A 166 x 102 mm, 150 g lid slides 154 mm to the right on this part, past a 160 x 110 mm incubator body with a 145 x 95 mm mouth. From the body's centre it takes M2 body screws at (±75.5, ±37); rails along both long edges, x -66 to 104, with M1.6 screws from below at x -56, -6, 44 and 94, y ±52.75, and 2 mm dowels at x -62 and 100, y ±53; 3 x 2 mm magnets at (-78.5, ±4); and two 3 mm screw heads under the lid, 77 mm left of its centre at y ±31.5, which end the travel against 50 N. A nipple at (-77, 43), a probe wire at the left end, y 19, and a front left lead rise past it, and 2 mm clamp keys come down at (±80, ±38.5); 300 a year, wiped with ethanol.

The lid needs a flat, hard track that also reaches beyond the body. It is 2.5 mm 6061 sheet, counterbored from below, then turned over and cut on tape, and black anodised.

Two 14 mm wide arms run on to x 121, past the rails' ends. With the lid fully open they share about 1.5 x 83 / 50 = 2.5 N at their tips. At 41 mm from the body that bends each with 51 N mm, or 3.5 MPa.

Slots 3.8 mm wide and 157 mm long overall, interrupted by the mouth, stop the 3 mm heads after exactly 154 mm. Counterbores 1.7 mm deep hide the rail screws' heads and leave 0.8 mm under them. The body screws are countersunk below the track.

Notches clear the nipple, the wire and the lead. Three 2.5 mm holes admit clamp keys; the fourth clamp, beside the nipple's notch, gets no straight hole.

CAD program (CadQuery, mm):

```python
"""Guide plate."""

import cadquery as cq

WIDTH = 110
CORNER = 7
PLATE_T = 2.5
MOUTH = (145, 95, 3.5)
CLIP_Y = 38.5
BODY_SCREWS = [(x, y) for x in (-75.5, 75.5) for y in (-37, 37)]
M2_CLEAR = 2.4
M2_SINK = 5.1
M16_CLEAR = 1.8
M16_BORE = 3.2
M16_BORE_H = 1.7
MAGNET_SEAT, MAGNET_DEEP = 3.1, 2.15  # magnets lie under the face, covered by their adhesive
CABLE_NOTCH = (-73, -44, 6)
NIPPLE_AT, NIPPLE_NOTCH = (-77, 43), 6.4
LEAD_NOTCH = (-79.5, 19, 4)  # leads the probe's wire up from its port, inside the stage's opening
LID_L = 166
ARM_END, ARM_W, ARM_R = 121, 14, 5
PIN_D = 2.5
PIN_HOLES = [(x, y) for x in (-78.5, 78.5) for y in (-27, 27)]
CLIP_HOLES = [(-80, -CLIP_Y), (80, -CLIP_Y), (80, CLIP_Y)]
PLATE_HOLES = PIN_HOLES + CLIP_HOLES + [(-78.5, 0), (110, -51), (110, 51)]
LID_MAGNETS = [(-78.5, -4), (-78.5, 4)]
STOP_X, STOP_Y, STOP_HEAD, STOP_SLOT = 77, 31.5, 3, 3.8  # the stop screws hang under the lid
RAIL_X = 19
RAIL_HOLES, RAIL_HOLE_IN = (-75, -25, 25, 75), 2.25
RAIL_SCREWS = [(RAIL_X + x, side * (WIDTH / 2 - RAIL_HOLE_IN)) for side in (-1, 1) for x in RAIL_HOLES]
DOWEL_SEAT = 2.02
DOWEL_XS = (-81, 81)
DOWEL_IN = 2
DOWELS = [(RAIL_X + x, side * (WIDTH / 2 - DOWEL_IN)) for side in (-1, 1) for x in DOWEL_XS]
STROKE = 2 * STOP_X


def notch(x, y, width):
    """A round-ended notch that runs from (x, y) out through the nearer end."""
    return (
        cq.Workplane("XY")
        .center(x + (10 if x > 0 else -10), y)
        .slot2D(20 + width, width)
        .extrude(PLATE_T)
    )


def cable_notch():
    x, y, radius = CABLE_NOTCH
    return (
        cq.Workplane("XY")
        .box(30, 30, PLATE_T, centered=False)
        .edges("|Z")
        .fillet(radius)
        .translate((x - 30, y - 30, 0))
    )


mouth_l, mouth_w, mouth_r = MOUTH
mouth = (
    cq.Workplane("XY")
    .box(mouth_l, mouth_w, PLATE_T, centered=(True, True, False))
    .edges("|Z")
    .fillet(mouth_r)
)
arm_gap = (
    cq.Workplane("XY", origin=(LID_L / 2, 0, 0))
    .box(ARM_END, WIDTH - 2 * ARM_W, PLATE_T, centered=(False, True, False))
)
# the lid's stop screws end their travel in these
stop_slots = (
    cq.Workplane("XY")
    .pushPoints([(0, -STOP_Y), (0, STOP_Y)])
    .slot2D(STROKE + STOP_HEAD, STOP_SLOT)
    .extrude(PLATE_T)
)

plate = (
    cq.Workplane("XY", origin=(-LID_L / 2, 0, 0))
    .box(LID_L / 2 + ARM_END, WIDTH, PLATE_T, centered=(False, True, False))
    .cut(arm_gap)
    .edges("|Z and (not <X)")
    .fillet(ARM_R)
    .edges("|Z and <X")
    .fillet(CORNER)
    .cut(mouth)
    .cut(cable_notch())
    .cut(notch(*NIPPLE_AT, NIPPLE_NOTCH))
    .cut(notch(*LEAD_NOTCH))
    .cut(stop_slots)
)

top = cq.Workplane("XY", origin=(0, 0, PLATE_T))
underside = cq.Workplane(cq.Plane(origin=(0, 0, 0), xDir=(1, 0, 0), normal=(0, 0, -1)))

plate = (
    plate.copyWorkplane(top)
    .pushPoints(PLATE_HOLES)
    .hole(PIN_D)
    .copyWorkplane(top)
    .pushPoints(DOWELS)
    .hole(DOWEL_SEAT)
    .copyWorkplane(top)
    .pushPoints(BODY_SCREWS)
    .cskHole(M2_CLEAR, M2_SINK, 90)
    .copyWorkplane(top)
    .pushPoints(LID_MAGNETS)
    .hole(MAGNET_SEAT, MAGNET_DEEP)
    .copyWorkplane(underside)
    .pushPoints(RAIL_SCREWS)
    .cboreHole(M16_CLEAR, M16_BORE, M16_BORE_H)
)

result = plate
```
